Cloth plies of carbon, felt or carpet are picked up by needles pushed in at 20° to the surface. Each needle sits in a 2.05 mm socket, 12.8 mm deep, with its butt on the floor and a set screw on its side. It then passes freely for up to 30 mm and leaves through a 2.2 mm guide. Along the needle, the socket's floor is 41.4 mm from the guide's mouth with the slide fully in and 51.4 mm with it out. At the first the point must reach at least 2.5 mm below the surface; at the second it must be hidden.

It takes 26 N end on, and 3.7 N across the exposed end from the hanging ply. Carbon fibre wears it, so it is a spare part, drawn out and replaced through the guide. 800 a year.

Length comes first. At 50 mm the needle stands 8.6 mm out of the guide at full stroke, which at 20° is 2.9 mm deep, and stays 1.4 mm inside when withdrawn.

A plain 2 mm shank suits both holes and has no head, so it can be drawn out through the guide. Over 30 mm of free length it would buckle at about π² × 200,000 × 0.785 / 30² = 1,700 N, far above 26 N. The ply's pull bends it to 3.7 × 8.6 / 0.785 = 41 MPa.

Carbon fibre calls for a hard surface, so it is 420 stainless steel: turned to a point while soft, hardened, then ground. The point is a slim cone over the last 5 mm. Over the last 2 mm four ground facets cut into the cone, take over fully at about 0.65 mm across and bring it to 0.02 mm, with edges that part the fibres. A 0.2 mm chamfer on the butt leads it into the socket.

The model, in CadQuery:

```python
"""Needle."""

import math
import cadquery as cq

NEEDLE_D = 2
NEEDLE_LENGTH, POINT_LENGTH, BUTT_CHAMFER = 50, 5, 0.2
CONE_END_D, TIP_D = 0.35, 0.02  # the point is ground after hardening
NIB_ANGLE = 19  # to the axis, of the edges of four facets that sharpen the cone, since the round grinder ends at 0.6

needle = (
    cq.Workplane("XZ")
    .polyline(
        [
            (0, 0),
            (NEEDLE_D / 2 - BUTT_CHAMFER, 0),
            (NEEDLE_D / 2, BUTT_CHAMFER),
            (NEEDLE_D / 2, NEEDLE_LENGTH - POINT_LENGTH),
            (CONE_END_D / 2, NEEDLE_LENGTH),
            (0, NEEDLE_LENGTH),
        ]
    )
    .close()
    .revolve(360, (0, 0), (0, 1))
)
facets = (
    cq.Workplane("XY")
    .polygon(4, TIP_D + 2 * NEEDLE_LENGTH * math.tan(math.radians(NIB_ANGLE)))
    .workplane(offset=NEEDLE_LENGTH)
    .polygon(4, TIP_D)
    .loft()
)

result = needle.intersect(facets)
```
